Cells of a racing drone's battery need a lower case that is also the craft's belly and lands on grass; coordinates are mm from the craft's centre on the ground, and everything must stay within the body's 154 × 116 waisted outline. Four pouch cells, each 30 × 87 × 6.2, lie in two stacks side by side from y −55 to 32, z 1.3 to 13.7, and a circuit board with Ø2.5 holes at (−36.5, 38) and (34, 56) has its underside at z 6.7 and a charging socket at (−36.5, 17), into which a plug is pushed with 30 N. At y 58.4 the board also bears a power socket, 15.5 wide: the craft's plug slides into it toward +x, along a recess in the lid that ends at x 9 with a window for the socket, and this case must shut that window below the board. A flat lid in PC-ABS, 150.2 × 112.2 with the same waist, closes the case for good at z 17.7, without liquid glue near the cells; 3,000 a year.

A case round lithium cells should not feed a fire, so I choose flame-retardant PC-ABS V0. It also welds to the lid by ultrasound, which closes the case without glue. The piece is injection moulded with 1.2 mm walls.

The belly curves up from the ground to the rim, so it slides over grass and draws from the mould. Inside, 1.1 mm fences stand 0.4 to 0.5 mm off the cells' sides, and a low one at the y −55 end limits how far a crash can pull the lower cells away from the board.

Two posts carry the board at z 6.7. Their 2.4 mm pegs locate it with 0.1 mm of play, have chamfered tips, and are backed by gussets. A rib 8 mm wide stands under the board just past the charging socket and takes the plug's push; otherwise the board would bend there.

All round the rim, the moulded welding ridge has melted into a bead inside the seam. It stands only 0.2 mm proud of the wall.

The model, in CadQuery:

```python
"""Battery tub. As welded: the horn has melted the energy director into a bead inside the seam."""

import math
import cadquery as cq

QUARTER = [(50.2, 0), (51.2, 11), (53.8, 21.5), (56.7, 31.5), (58, 41), (56.7, 50.5), (52, 59.5), (43.5, 66.8), (31, 72.5), (16, 75.9), (0, 77)]  # waisted outline
DRAFT = 1.5
RIB_R = 0.5
RIB = 1.1
BOARD_T = 1.6
LID_TOP_Z = 19
LID_T = 1.3
TUB_WALL = 1.2
LID_Z = LID_TOP_Z - LID_T
BELLY = [(1.9, LID_Z), (2.4, 6), (5, 0.3), (16, 0)]  # inset and z of the control points of the belly's curve
WELD_FLASH = (0.2, 0.9)
XT60_Y = 58.4
XT60_W = 15.5
RECESS_END_X = 9  # the socket's shoulder is flush with it, so that a plug goes right home
CELL_T, CELL_W, CELL_L, CELL_X, CELL_END_Y, CELL_Z = 6.2, 30, 87, 15.25, 32, 7.5
PACK_BOARD_Z = CELL_Z - BOARD_T / 2
PACK_TOP_Z = PACK_BOARD_Z + BOARD_T
KEEPER_T = 1.4
BALANCE_AT = (-36.5, 17)
BALANCE_WINDOW = (7.5, 16.5)
BALANCE_REST_W = 8
BALANCE_REST_Y = BALANCE_AT[1] - (BALANCE_WINDOW[1] + KEEPER_T) / 2
PACK_PEGS, PEG_D, PEG_TOP_Z, PEG_LEAD_IN = [(-36.5, 38), (34, 56)], 2.4, PACK_TOP_Z + 1.2, 0.5


def tan(degrees):
    return math.tan(math.radians(degrees))


def outline(z, inset=0.0):
    """The waisted outline at height z, moved inward by inset."""
    half = [(x, -y) for x, y in QUARTER[:0:-1]] + QUARTER
    ring = [cq.Vector(x, y, 0) for x, y in half + [(-x, y) for x, y in half[-2:0:-1]]]
    points = []
    for before, here, after in zip(ring[-1:] + ring, ring, ring[1:] + ring[:1]):
        along = ((here - before).normalized() + (after - here).normalized()).normalized()
        points.append(here + cq.Vector(-along.y, along.x, 0) * inset + cq.Vector(0, 0, z))
    steps = [0.0]
    for here, after in zip(ring, ring[1:] + ring[:1]):
        steps.append(steps[-1] + (after - here).Length)
    return cq.Wire.assembleEdges([cq.Edge.makeSpline(points, periodic=True, parameters=steps)])


def waisted(levels):
    return cq.Workplane(obj=cq.Solid.makeLoft([outline(*level) for level in levels]))


def block(x0, x1, y0, y1, z0, z1, draft=DRAFT):
    """A block with these sizes at z0, which narrows toward z1."""
    lean = abs(z1 - z0) * tan(draft)
    (x0, x1), (y0, y1) = sorted((x0, x1)), sorted((y0, y1))
    return (
        cq.Workplane("XY", origin=((x0 + x1) / 2, (y0 + y1) / 2, z0))
        .rect(x1 - x0, y1 - y0)
        .workplane(offset=z1 - z0)
        .rect(x1 - x0 - 2 * lean, y1 - y0 - 2 * lean)
        .loft(ruled=True)
        .val()
    )


def post(x, y, d, z0, z1, draft=1.0):
    """A round post of diameter d at z0, which narrows toward z1."""
    height = abs(z1 - z0)
    return cq.Solid.makeCone(d / 2, d / 2 - height * tan(draft), height, cq.Vector(x, y, z0), cq.Vector(0, 0, z1 - z0))


SOCKET_WINDOW_X = RECESS_END_X - 0.9


def belly(wall=0.0):
    curve, levels = cq.Edge.makeBezier([cq.Vector(x, y, 0) for x, y in BELLY]), []
    for k in range(15):
        along = curve.tangentAt(k / 14)
        point = curve.positionAt(k / 14) + cq.Vector(-along.y, along.x, 0) * wall
        levels.append((point.y if k else LID_Z, point.x))
    return waisted(levels)


def cell_fences():
    """Two walls beside the cells, and a low one at their end."""
    far, x = CELL_END_Y - CELL_L, CELL_X + CELL_W / 2 + 0.5
    return [block(side * x, side * (x + RIB), far + 22, CELL_END_Y - 27, CELL_Z + CELL_T / 2, 0.5, -0.6) for side in (1, -1)] + [block(6 - CELL_W, CELL_W - 6, far - 0.5, far - 1.5, PACK_BOARD_Z - 2.5, 0.5, -1)]


def is_foot(edge):
    """Whether the edge is at the foot of a fence or post, and not the floor's own long outline."""
    box = edge.BoundingBox()
    return box.zmax < 3 and min(box.xlen, box.ylen) < 5


def tub_room():
    sill = block(SOCKET_WINDOW_X + 0.4, SOCKET_WINDOW_X + 1.4, XT60_Y - XT60_W / 2 - 0.2, XT60_Y + XT60_W / 2 + 0.2, PACK_BOARD_Z, 0.5, -1)  # shuts the socket's window below the board
    rest = block(BALANCE_AT[0] - BALANCE_REST_W / 2, BALANCE_AT[0] + BALANCE_REST_W / 2, BALANCE_REST_Y - RIB / 2, BALANCE_REST_Y + RIB / 2, PACK_BOARD_Z, 0.5, -0.6)  # takes the balance plug's push
    posts = [post(x, y, 3.6, PACK_BOARD_Z, 0.5, -1) for x, y in PACK_PEGS]
    gussets = [block(x - 4, x + 4, y - RIB / 2, y + RIB / 2, PACK_BOARD_Z - 0.5, 0.5, -1) for x, y in PACK_PEGS]  # gussets that take the push of the craft's power plug, along x
    pegs = [post(x, y, PEG_D, PACK_BOARD_Z, PEG_TOP_Z) for x, y in PACK_PEGS]
    return (
        belly(TUB_WALL)
        .cut(cq.Compound.makeCompound(cell_fences() + [sill] + posts))
        .edges()
        .filter(is_foot)
        .fillet(RIB_R)
        .cut(cq.Compound.makeCompound(gussets + pegs + [rest]))
        .edges("%CIRCLE")
        .filter(lambda edge: abs(edge.Center().z - PEG_TOP_Z) < 0.01)
        .chamfer(PEG_LEAD_IN)
    )


def rim_ring(outside, inside, z0, z1):
    """A ring round the tub's rim, between two insets."""
    return waisted([(z0, outside), (z1, outside)]).cut(waisted([(z0, inside), (z1, inside)]))


inside = BELLY[0][0] + TUB_WALL
result = (
    belly()
    .cut(tub_room())
    .union(rim_ring(inside - TUB_WALL / 2, inside + WELD_FLASH[0], LID_Z - WELD_FLASH[1], LID_Z))
)
```
